- Carries a powered leg brace at the hip and turns it through 45°.
- Datum: inner face of the outer gearbox plate, x = 0, positive toward the user. 6005 bearings (25 x 47 x 12) sit at x = 0 to 12 and x = -100 to -88. Shoulders on their inner rings: under 32 mm.
- The plate has a 62 mm recess from x = 15 outward.
- A driving pulley hub, bore 25 mm, fills x = -87 to -17, with an 8 x 7 x 63 key. A loose 31 mm sleeve fills x = -17 to 0, and a 1 mm shim x = -88 to -87.
- Outside, from x = 26, come an 8 mm arm, bored 25.5 mm, and then the leg's root, bored 25 mm. Six M6 screws and a 6 mm dowel on a 46 mm circle join them.
- Torque 141 N m, with 95 N m of bending at the outer bearing; 270 N m if a push ends at the pulley's stop.
- Ten a year.

Torque passes from the pulley to the leg through the outer bearing's journal. At 25 mm, 95 N m of bending and 141 N m of torque make about 101 MPa there, which 303 stainless bears. A push onto the stop makes 270 N m / 3,068 mm³ = 88 MPa of shear; with bending and the keyway's notch, that is to be tested.

A 60 mm flange, 10 mm thick, is turned in one piece with the shaft and runs in the plate's recess. A 14 mm pilot passes through the arm and enters the root by 6 mm, so the root is centred, and the arm held within 0.3 mm, before the screws go in.

The 31 mm collar meets only the bearing's inner ring. The outer journal is 25.01 mm for a tight ring; the rest is 24.98 mm, so pulley and inner bearing slide on. The inner end stops 0.5 mm short of the bearing's face and has an M8 thread, so that a washer clamps the row.

The model, in FreeCAD:

```python
"""Hip shaft. Its Z is the brief's x, with the same zero."""

import math
import FreeCAD as App
import Part
from FreeCAD import Vector

PITCH = {3: 0.5, 4: 0.7, 5: 0.8, 6: 1, 8: 1.25, 10: 1.5}
TAP_DRILL = {3: 2.5, 4: 3.3, 5: 4.2, 6: 5, 8: 6.8, 10: 8.5}
BEARINGS = {"608": (8, 22, 7), "696": (6, 15, 5), "6000": (10, 26, 8), "6002": (15, 32, 9), "6004": (20, 42, 12), "6005": (25, 47, 12), "6201": (12, 32, 10), "6204": (20, 47, 14)}  # bore, outside, width
KEYS = {4: (4, 28, 2.5, 1.8), 5: (5, 20, 3, 2.3), 6: (6, 28, 3.5, 2.8), 8: (7, 63, 4, 3.3)}  # DIN 6885 by width: height, length, depth in shaft and in hub
SLIP, TIGHT, GRIP = 0.02, 0.01, 0.02  # comes off a shaft where a hub slides on; is added to it under a bearing; comes off a hole that holds a pin or a small bearing
LEAD_IN = 0.5
TAP_DEPTHS = dict(cap=8, frame=12, bar=12.5, joint_shaft=12, foot_hub=10, pillar=17, hip_shaft=20, corner=15, guide=15, clip=7)
RING_L = 5
HIP_ROPE = 3
HIP_PULLEY = dict(d=150, floor=145, rim=132, width=30, web=(22, 30), blend=0, hub=44, ends=(-10, 60), bore=25, key=8, grooves=(8.5, 16.5), groove=4, holes=(90, 26, (-72, 0, 72)), set_screw=None)
HIP_PULLEY |= dict(rope=HIP_ROPE, notch=250, cuts=[(0, 19)], levels=HIP_PULLEY["grooves"], horn=9, chord=29, lug=49, screw=(5, 40))
PILLAR_L = 88
HIP_FLANGE, HIP_FLANGE_X, HIP_PCD, HIP_PILOT_L = 60, (16, 26), 46, 14
HIP_DOWEL = 6
HIP_DOWEL_AT = (HIP_PCD / 2, 0)
HIP_PULLEY_X = -77


def polar(r, angle, centre=(0, 0)):
    return centre[0] + r * math.cos(math.radians(angle)), centre[1] + r * math.sin(math.radians(angle))


def circle_of(d, count, start=0):
    return [polar(d / 2, start + k * 360 / count) for k in range(count)]


def at(origin, z, x):
    """A place, by its origin and the ways that its Z and X point."""
    z, x = Vector(*z), Vector(*x)
    return App.Placement(Vector(*origin), App.Rotation(x, z.cross(x), z, "ZXY"))


def radial(r, angle, z):
    """A place on a round face, looking outward."""
    return at((*polar(r, angle), z), (*polar(1, angle), 0), (0, 0, 1))


def revolved(*points):
    """A turned body about Z, from its half section as (radius, z)."""
    corners = [Vector(r, 0, z) for r, z in points]
    profile = Part.Face(Part.makePolygon(corners + corners[:1]))
    return profile.revolve(Vector(0, 0, 0), Vector(0, 0, 1), 360)


def stepped(*steps, lead=LEAD_IN):
    """The outside of a shaft as (radius, z), from steps of (diameter, from, to), with both ends chamfered."""
    points = [(d / 2, z) for d, z0, z1 in steps for z in (z0, z1)]
    (r0, z0), (r1, z1) = points[0], points[-1]
    return [(r0 - lead, z0), (r0, z0 + lead), *points[1:-1], (r1, z1 - lead), (r1 - lead, z1)]


def solid_shaft(outside):
    return revolved((0, outside[0][1]), *outside, (0, outside[-1][1]))


def tapped(d, depth):
    """What a blind tapped hole takes out: the thread, and the core hole two pitches deeper."""
    core, end = TAP_DRILL[d] / 2, -depth - 2 * PITCH[d]
    return revolved((0, 0), (d / 2, 0), (d / 2, -depth), (core, -depth), (core, end), (0, end - core * math.tan(math.radians(20))))


def keyseat(width):
    """What a shaft's keyway takes out, down from the shaft's skin."""
    _, length, depth, _ = KEYS[width]
    return oblong(length, width).extrude(Vector(0, 0, -depth))


def oblong(length, width):
    r = width / 2
    x = length / 2 - r
    edges = [
        Part.LineSegment(Vector(-x, -r, 0), Vector(x, -r, 0)).toShape(),
        Part.Arc(Vector(x, -r, 0), Vector(x + r, 0, 0), Vector(x, r, 0)).toShape(),
        Part.LineSegment(Vector(x, r, 0), Vector(-x, r, 0)).toShape(),
        Part.Arc(Vector(-x, r, 0), Vector(-x - r, 0, 0), Vector(-x, -r, 0)).toShape(),
    ]
    return Part.Face(Part.Wire(edges))


def flange_hole(d, point):
    """What a hole through the flange takes out."""
    z0, z1 = HIP_FLANGE_X
    return Part.makeCylinder(d / 2, z1 - z0 + 2, Vector(*point, z0 - 1))


SLEEVES = {"spacer_ring": (20.1, 26, RING_L), "hip_sleeve": (25.1, 31, -HIP_PULLEY_X - HIP_PULLEY["ends"][1])}  # bore, outside, length
HIP_BORE, _, HIP_BEARING_W = BEARINGS["6005"]
HIP_SHAFT = stepped((HIP_BORE - SLIP, 0.5 - PILLAR_L - HIP_BEARING_W, 0), (HIP_BORE + TIGHT, 0, HIP_BEARING_W), (SLEEVES["hip_sleeve"][1], HIP_BEARING_W, HIP_FLANGE_X[0]), (HIP_FLANGE, *HIP_FLANGE_X), (HIP_BORE - SLIP, HIP_FLANGE_X[1], HIP_FLANGE_X[1] + HIP_PILOT_L))
HIP_KEY_Z = HIP_PULLEY_X + sum(HIP_PULLEY["ends"]) / 2

shaft = solid_shaft(HIP_SHAFT)
shaft = shaft.cut(keyseat(8).transformed(radial(HIP_BORE / 2, 0, HIP_KEY_Z).toMatrix()))
shaft_end = at((0, 0, HIP_SHAFT[0][1]), (0, 0, -1), (1, 0, 0))
shaft = shaft.cut(tapped(8, TAP_DEPTHS["hip_shaft"]).transformed(shaft_end.toMatrix()))
for point in circle_of(HIP_PCD, 6, 30):
    shaft = shaft.cut(flange_hole(6, point))
shaft = shaft.cut(flange_hole(HIP_DOWEL - GRIP, HIP_DOWEL_AT))

result = shaft
Part.show(result)
```
